Lower half of the battery box that a 365 g toy robot stands on. Datum: middle of the 63 x 70 mm seam with the lid; y points rearward.
- Four R6 cells (14.5 x 50.5 mm at most) lie along y, alternate ways, at 14.6 mm pitch, axes 2.5 mm below the seam. Each is sprung with 5 N.
- Five 0.5 mm contacts, feet 9.5 mm down, shoulders at seam height: 26 mm wide with their backs at (±14.6, -32.8) and (0, 25.5); 11.4 mm wide with their backs at (±21.9, 25.5).
- Lid: three slotted front hooks at 21 mm pitch, sliding 1.2 mm; M2.5 thread at (0, 30.6).
- Screw M2.5 x 12, head 5 mm, neck 1.8 mm; it must not get lost.
- Two leads leave rearward at x = ±8 in soft reliefs with 3 mm waists.
- An 8.9 x 3 mm fuse stands behind a rear contact, centred at (-18, 30), 4.5 mm below the seam.
- Polarity must show.
- The robot's feet hang 7.5 mm below the seam, clear of the table.
- 20,000 a year.

Cells, contacts, leads and screw all need seats in one piece, so I mould it in ABS. At 12.5 mm deep it keeps the robot's feet 5 mm off the table.

Two 1.3 mm ribs, cut to 14.5 mm, cradle the cells. A 1.8 mm bulkhead stands 0.2 mm behind the rear contacts and takes the springs' 4 x 5 = 20 N. The contacts drop into slots in the posts at their edges. After loading, a hot tool forms heads on five posts, which lie over the contacts' shoulders. The same stroke closes the two rear slots above the reliefs, 0.5 mm under the rim so that the lid still seats.

The model shows the tray as moulded, with the plastic for its stakes. Posts flush with the seam would leave the heads none, and a level rim only 4.2 x 2 x 0.5 = 4.2 mm³ for each closure. So each of the five posts carries a stub 1.8 mm tall, 0.15 mm clear of the slots: 2.6 x 2.6 mm, or 1.7 x 2.6 mm on the two in the front corners. The larger stub's 12 mm³ fills a head of 5.2 x 2.6 x 0.9 mm, the smaller one's 8 mm³ a head of 3.2 x 2.6 x 0.9 mm. The front stubs and their heads run into the lip, but no stub stands on it, as the lid leaves only 0.2 mm there. Beside each rear slot the rim stands 0.4 mm above the seam, and the tool sinks it by 0.9 mm: 4.2 x 2 x 0.9 = 7.6 mm³, for a closure of 3.8 x 1.8 x 1.05 = 7.2 mm³.

The screw's thread is driven once through a 2.1 mm hole in a 2 mm web. Its 1.8 mm neck then turns freely and can't drop out. Two notched ribs hold the fuse. Cell outlines with plus and minus are sunk 0.3 mm into the floor. A side core forms the three front recesses and the lugs for the hooks.

The model, in build123d:

```python
"""Battery tray. As moulded: stubs on the posts and a raised rim beside the rear slots hold the plastic for the heat stakes."""

import math
from build123d import *

LEAD = 0.3  # lead-in chamfer of holes
CORNER = 0.5
DRAFT = 1
RIB_DRAFT = 0.6
SHUT_DRAFT = 4  # of a notch in a case's rim, where steel shuts on steel
SLOPE = math.tan(math.radians(DRAFT))
SEAT = 2.9  # length of a gripping face that runs along the mould's pull
WALL = 2
LIP = 0.95
LIP_H = 1.6
RIB = 1.3
RELIEF_WAIST = (3, 2.4)
RELIEF_PLAY = 0.15
RELIEF_SLOT = 3.8  # width at the top of the rim
BOX_W, BOX_L, BOX_R, BOX_EDGE = 63, 70, 4, 0.8
TRAY_H = 12.5
TAB_PITCH, TAB_ROOT, TAB_TIP, TAB_H, TAB_R = 21, 14, 12.6, 4.2, 1.2
SLOT_L, SLOT_H, SLOT_Z = 6.2, 1.8, -0.5
HOOK = 1.2  # the lid slides back by this much onto its lugs
AA_L = 50.3
BAY_D, BAY_PITCH, BAY_Z = 14.5, 14.6, -2.5
BAYS = [(k - 1.5) * BAY_PITCH for k in range(4)]
SADDLES, SADDLE_H = (-19, 10), 4
STRIP = 0.5
BRIDGE_W = 26
END_W = 11.4
STUB, CORNER_STUB, STUB_H = 2.6, 1.7, 1.8  # on a post's top; the hot tool forms it into a head 0.9 high
RELIEF_SUNK = 1.7  # the slot is staked shut above each strain relief
STAKE_LAND, STAKE_RISE = 8, 0.4  # the rim is raised beside those slots; the tool sinks it to 0.5 below the seam, clear of the lid
MARK, MARK_NUB, MARK_DEEP = (9, 22), (4, 2), 0.3  # outline of a cell in each bay's floor (IEC 62115)
SIGN, SIGN_AT = (5, 1.2), 6.5  # bars of its plus and minus, and their distance from its middle
DIMPLE_H = 1
TAG_W = 3.6
TAG_TOP = 15.6
SPRING_L = 6
CONTACT_SLOT, POST_W, POST_L = 1, 5.6, 3.1
BOX_END = BOX_L / 2 - WALL  # inside of the end walls
FRONT_CONTACT = 0.2 - BOX_END  # back of the front contacts
REAR_CONTACT = FRONT_CONTACT + 2 * STRIP + DIMPLE_H + AA_L + SPRING_L
BULKHEAD = (REAR_CONTACT + 0.2, REAR_CONTACT + WALL)  # its front and back, behind the rear contacts
BOX_SCREW, BOX_SEAT = (0, 30.6), -8  # driven from below, so the cells are changed with the robot on the lid
CAPTIVE_WELL = 5.6
CAPTIVE_BOSS = 8
KEEPER_HOLE, KEEPER_T, THREAD_ROOM = 2.1, 2, 3  # the web that keeps the screw, and the bore that its thread draws back into
BOX_WIRES = (-8, 8)
FUSE_D, FUSE_T, FUSE_PITCH, FUSE_LEAD = 8.9, 3, 5.1, 0.5  # radial resettable fuse
FUSE_BACK = 4.6
FUSE_DROP = 5.8
FUSE_LAP = 4.8
FUSE_PLAY = 0.2  # in its cradle
DOWN = (Align.CENTER, Align.CENTER, Align.MAX)


def drafted(outline, root, tip, mode=Mode.ADD, draft=DRAFT):
    """Extrudes the outline from height root to height tip, narrowing toward the tip."""
    bodies = [Solid.extrude(face, (0, 0, abs(tip - root))) for face in outline.faces()]
    bodies = [body.draft(body.faces().sort_by(Axis.Z)[1:-1], Plane.XY, draft) for body in bodies]
    add([(body if tip > root else body.mirror(Plane.XY)).moved(Pos(0, 0, root)) for body in bodies], mode=mode)


def turned(profile):
    """A round body about z from its (radius, height) profile."""
    with BuildPart(mode=Mode.PRIVATE) as body:
        with BuildSketch(Plane.XZ):
            Polygon(*profile, align=None)
        revolve(axis=Axis.Z)
    return body.part


def discs(diameter, places=((0, 0),)):
    with BuildSketch(mode=Mode.PRIVATE) as outline:
        with Locations(*places):
            Circle(diameter / 2)
    return outline.sketch


def pads(length, width, places=((0, 0),), radius=0):
    with BuildSketch(mode=Mode.PRIVATE) as outline:
        with Locations(*places):
            RectangleRounded(length, width, radius) if radius else Rectangle(length, width)
    return outline.sketch


def hole_tool(diameter, depth, seat=SEAT):
    """A hole from z = 0 downward: a lead-in, a parallel seat."""
    r, knee = diameter / 2, LEAD + seat
    floor = [(r - (depth - knee) * SLOPE, -depth), (r, -knee)] if depth > knee + 0.5 else [(r, -depth)]
    return turned([(0, -depth), *floor, (r, -LEAD), (r + LEAD + 0.1, 0.1), (0, 0.1)])


def inset(length, width, radius, by, at=(0, 0)):
    return pads(length - 2 * by, width - 2 * by, [at], max(radius - by, CORNER))


def lip(length, width, radius, at=(0, 0)):
    with BuildSketch(mode=Mode.PRIVATE) as band:
        add(inset(length, width, radius, WALL - LIP, at))
        add(inset(length, width, radius, WALL, at), mode=Mode.SUBTRACT)
    extrude(band.sketch, LIP_H, dir=(0, 0, -1))


RELIEF_DEEP = RELIEF_WAIST[1] + RELIEF_PLAY
BOX_SLOTS = [(x, BOX_L / 2 - WALL / 2) for x in BOX_WIRES]


def relief_slots(places):
    return pads(RELIEF_SLOT, WALL + 1, places)


def box_shell(part, height, rooms):
    """A half of the box; each room runs from its front wall to its rear wall, and has rounded inside corners."""
    drafted(pads(BOX_W, BOX_L), 0, height, draft=RIB_DRAFT)
    fillet(part.edges().group_by(Axis.Z)[-1].filter_by(Axis.Y), BOX_R)
    fillet([e for f in part.faces() if abs(f.normal_at().Y) > 0.9 for e in f.edges() if e.center().Z > 0.1], BOX_EDGE)
    for front, rear in rooms:
        with BuildPart(mode=Mode.PRIVATE) as room:
            drafted(pads(BOX_W - 2 * WALL, rear - front, [(0, (front + rear) / 2)]), 0, height - WALL, draft=RIB_DRAFT)
            fillet(room.edges().group_by(Axis.Z)[-1].filter_by(Axis.Y), BOX_R - WALL)
            fillet([e for f in room.faces() if abs(f.normal_at().Y) > 0.9 for e in f.edges() if e.center().Z > 0.1], WALL / 2)
        add(room.part, mode=Mode.SUBTRACT)


def tabs(gap=0):
    """The lid's three hooks, seen from the front."""
    with BuildSketch(Plane.XZ.offset(BOX_L / 2), mode=Mode.PRIVATE) as outline:
        with GridLocations(TAB_PITCH, 0, 3, 1):
            Polygon((-TAB_TIP / 2 - gap, -TAB_H - gap), (TAB_TIP / 2 + gap, -TAB_H - gap), (TAB_ROOT / 2 + gap, 0), (-TAB_ROOT / 2 - gap, 0), align=None)
        fillet(outline.vertices().group_by(Axis.Y)[0], TAB_R)
    return outline.sketch


def slots(gap=0):
    with BuildSketch(Plane.XZ.offset(BOX_L / 2), mode=Mode.PRIVATE) as outline:
        with Locations(*[(k * TAB_PITCH, SLOT_Z) for k in (-1, 0, 1)]):
            SlotOverall(SLOT_L - 2 * gap, SLOT_H - 2 * gap)
    return outline.sketch


CONTACTS = [(-BAY_PITCH, FRONT_CONTACT, 1, BRIDGE_W), (BAY_PITCH, FRONT_CONTACT, 1, BRIDGE_W), (0, REAR_CONTACT, -1, BRIDGE_W),
            (BAYS[0], REAR_CONTACT, -1, END_W), (BAYS[3], REAR_CONTACT, -1, END_W)]
CONTACT_FOOT = WALL - TRAY_H + 1
POSTS = [(x, back + way * (POST_L / 2 - 1), width)
         for back, way, middles in ((FRONT_CONTACT, 1, (0,)), (REAR_CONTACT, -1, (-BAY_PITCH, BAY_PITCH)))
         for x, width in [(x, POST_W) for x in middles] + [(side * (2 * BAY_PITCH - 1), POST_W - 2) for side in (-1, 1)]]
STAKED_POSTS = POSTS[:-2]  # a narrow end contact cannot tilt in its slots, so the stake on its inner shoulder holds it
# Stubs on those posts, clear of the contacts' slots: middle, width; the corner ones stand further out
STUBS = [(x, y, STUB) if width == POST_W else (x + math.copysign(0.55, x), y, CORNER_STUB) for x, y, width in STAKED_POSTS]
FUSE_AT = (BAYS[0] + TAG_W / 2 - FUSE_LEAD, REAR_CONTACT, CONTACT_FOOT + TAG_TOP - FUSE_LAP)


def polarity_marks():
    """A cell's outline with its plus and minus in each bay; the first and third point backward."""
    with BuildSketch(mode=Mode.PRIVATE) as marks:
        for k, x in enumerate(BAYS):
            with Locations(Location((x, sum(SADDLES) / 2), 180 * k)):
                RectangleRounded(*MARK, CORNER)
                with Locations((0, MARK[1] / 2)):
                    Rectangle(MARK_NUB[0], 2 * MARK_NUB[1])
                with Locations((0, -SIGN_AT), (0, SIGN_AT), Location((0, SIGN_AT), 90)):
                    Rectangle(*SIGN, mode=Mode.SUBTRACT)
    return marks.sketch


def open_tray():
    """The tray without its stakes: contacts and reliefs drop into its slots."""
    floor, inner = TRAY_H - WALL, BOX_W - 2 * WALL
    with BuildPart() as tray:  # built floor up, then turned over
        box_shell(tray, TRAY_H, [(-BOX_END, BULKHEAD[0]), (BULKHEAD[1], BOX_END)])
        lip(BOX_W, BOX_L, WALL)
        with Locations((0, BOX_L / 2, 0)):  # no lip at the back, where the lid slides
            Box(BOX_W, 2 * (WALL + HOOK + 1), LIP_H, align=DOWN, mode=Mode.SUBTRACT)
        drafted(pads(inner + 1, RIB, [(0, y) for y in SADDLES]), floor, floor - SADDLE_H, draft=RIB_DRAFT)
        with Locations(*[(x, (FRONT_CONTACT + REAR_CONTACT) / 2, -BAY_Z) for x in BAYS]):
            Cylinder(BAY_D / 2, AA_L, rotation=(90, 0, 0), mode=Mode.SUBTRACT)
        for x, y, width in POSTS:
            drafted(pads(width, POST_L, [(x, y)]), floor, 0, draft=RIB_DRAFT)
        for x, back, way, width in CONTACTS:  # each stands on the floors of its two slots, above the wall's fillet
            drafted(pads(width + 0.3, CONTACT_SLOT + 0.2, [(x, back + way * (CONTACT_SLOT / 2 - 0.1))]), 0, -CONTACT_FOOT, Mode.SUBTRACT, RIB_DRAFT)
        drafted(polarity_marks(), floor, floor + MARK_DEEP, Mode.SUBTRACT)
        x, y, middle = FUSE_AT[0] + FUSE_PITCH / 2, FUSE_AT[1] + FUSE_BACK, FUSE_DROP - FUSE_AT[2]  # two notched ribs cradle the fuse
        drafted(pads(RIB, FUSE_T + 2 * WALL, [(x + side * FUSE_PITCH / 2, y) for side in (-1, 1)]), floor, middle, draft=RIB_DRAFT)
        drafted(pads(FUSE_D, FUSE_T + 2 * FUSE_PLAY, [(x, y)]), middle, middle + FUSE_D / 2 - FUSE_PLAY, Mode.SUBTRACT)
        drafted(discs(CAPTIVE_BOSS, [BOX_SCREW]), floor, 0, draft=RIB_DRAFT)
        drafted(discs(CAPTIVE_WELL, [BOX_SCREW]), TRAY_H, -BOX_SEAT, Mode.SUBTRACT, RIB_DRAFT)
        drafted(discs(THREAD_ROOM, [BOX_SCREW]), 0, -BOX_SEAT - KEEPER_T, Mode.SUBTRACT, RIB_DRAFT)
        with Locations((*BOX_SCREW, -BOX_SEAT)):
            add(hole_tool(KEEPER_HOLE, KEEPER_T + 0.5), mode=Mode.SUBTRACT)
        drafted(relief_slots(BOX_SLOTS), 0, RELIEF_SUNK + RELIEF_DEEP, Mode.SUBTRACT, SHUT_DRAFT)
        mirror(about=Plane.XY, mode=Mode.REPLACE)
        extrude(tabs(0.15), WALL - LIP, dir=(0, 1, 0), mode=Mode.SUBTRACT)
        extrude(Pos(0, 0.2, 0) * slots(0.15), WALL - LIP, dir=(0, 1, 0))  # lugs
    return tray.part


with BuildPart() as tray:
    add(open_tray())
    for x, y, width in STUBS:
        drafted(pads(width, STUB, [(x, y)]), 0, STUB_H)
    over_lip = pads(BOX_W, BOX_L) - pads(BOX_W - 2 * WALL, BOX_L - 2 * WALL)  # no stub stands on the lip, close under the lid
    extrude(Plane.XY.offset(LIP_H) * over_lip, 1, dir=(0, 0, 1), mode=Mode.SUBTRACT)
    beside = [(x + side * (STAKE_LAND + RELIEF_SLOT) / 4, y) for x, y in BOX_SLOTS for side in (-1, 1)]
    drafted(pads((STAKE_LAND - RELIEF_SLOT) / 2, WALL, beside), 0, STAKE_RISE)

result = tray.part
```
